A hand latch keeps each folding arm of a cargo drone straight by pressing a roller behind a tooth, and this pin carries the roller in the latch lever. The roller has a bore of 7.1 mm and is 15 mm long; the lever's two cheeks stand 15.6 mm apart inside and 28 mm outside, bored on one axis 8 mm in one cheek and 5 mm in the other. The roller pulls with about 470 N at rest and three times that in a hard landing, its centre must be adjustable by at least 0.6 mm in all to set the grip and take up wear, the setting must then stay put under vibration and rain, and 800 pins are needed a year.

Adjustment and support can come from one piece if the roller's seat is eccentric. The seat is 7 mm in diameter and 0.4 mm off the axis of the two journals, so half a turn moves the roller by 0.8 mm.

The seat reaches 3.9 mm from the journals' axis. It therefore passes through the 8 mm hole, and the pin goes in from one side. At the far end the seat's shoulder meets the cheek with the 5 mm hole. The stem goes through and stands out 8 mm with an M5 thread, so a locknut clamps that cheek against the shoulder and fixes the setting. A 4 mm hexagon socket in the large journal turns the pin.

The load is small: 1,410 N on two sections, the thinner about 5 mm across, is at most 36 MPa in shear. Wear decides the material, since the roller turns on the seat. I turn the pin in 420 stainless and harden it to 42 HRC.

The model, in build123d:

```python
"""Roller pin. Two journals with the roller's seat off centre between them. It is turned by its socket until the lever snaps shut; its nut then clamps it to one cheek."""

from build123d import *

LEAD_IN = 0.5
RIDGE_W = 14
ROLLER_PIN_D, ROLLER_JOURNALS, ROLLER_THROW, ROLLER_THREAD, ROLLER_KEY = 7, (8, 5), 0.4, 8, 4  # an eccentric pin sets the latch's grip
CHEEK_W = 28
CHANNEL_W = RIDGE_W + 1.6


def contour(*corners):
    """A polygon; a third number rounds that corner."""
    points = [c[:2] for c in corners]
    area = sum(a[0] * b[1] - b[0] * a[1] for a, b in zip(points, points[1:] + points[:1]))
    with BuildSketch() as shape:
        Polygon(*(points if area > 0 else points[::-1]), align=None)
        for x, y, radius in [c for c in corners if len(c) == 3]:
            fillet(shape.vertices().sort_by_distance((x, y, 0))[0], radius)
    return shape.sketch


def turned(*profile):
    with BuildPart() as body:
        with BuildSketch(Plane.XZ):
            add(contour(*profile))
        revolve(axis=Axis.Z)
    return body.part


ROLLER_PIN_TIP = -CHEEK_W / 2 - ROLLER_THREAD
HEAD_R, STEM_R = ((d - 0.03) / 2 for d in ROLLER_JOURNALS)


def socket_recess(top, across, depth):
    with BuildSketch(Plane.XY.offset(top)) as key:
        RegularPolygon(across / 2, 6, major_radius=False)
    extrude(key.sketch, amount=-depth, mode=Mode.SUBTRACT)


with BuildPart() as pin:
    add(turned((0, ROLLER_PIN_TIP), (STEM_R - LEAD_IN, ROLLER_PIN_TIP), (STEM_R, ROLLER_PIN_TIP + LEAD_IN), (STEM_R, CHANNEL_W / 2),
               (HEAD_R, CHANNEL_W / 2), (HEAD_R, CHEEK_W / 2), (0, CHEEK_W / 2)))
    with Locations((ROLLER_THROW, 0)):
        Cylinder(ROLLER_PIN_D / 2, CHANNEL_W)
    socket_recess(CHEEK_W / 2, ROLLER_KEY, ROLLER_KEY)
    add(turned((0, CHEEK_W / 2), (ROLLER_KEY / 2, CHEEK_W / 2), (ROLLER_KEY / 2, CHEEK_W / 2 - ROLLER_KEY - 1), (0, CHEEK_W / 2 - 1.3 * ROLLER_KEY - 1)), mode=Mode.SUBTRACT)

result = pin.part
```
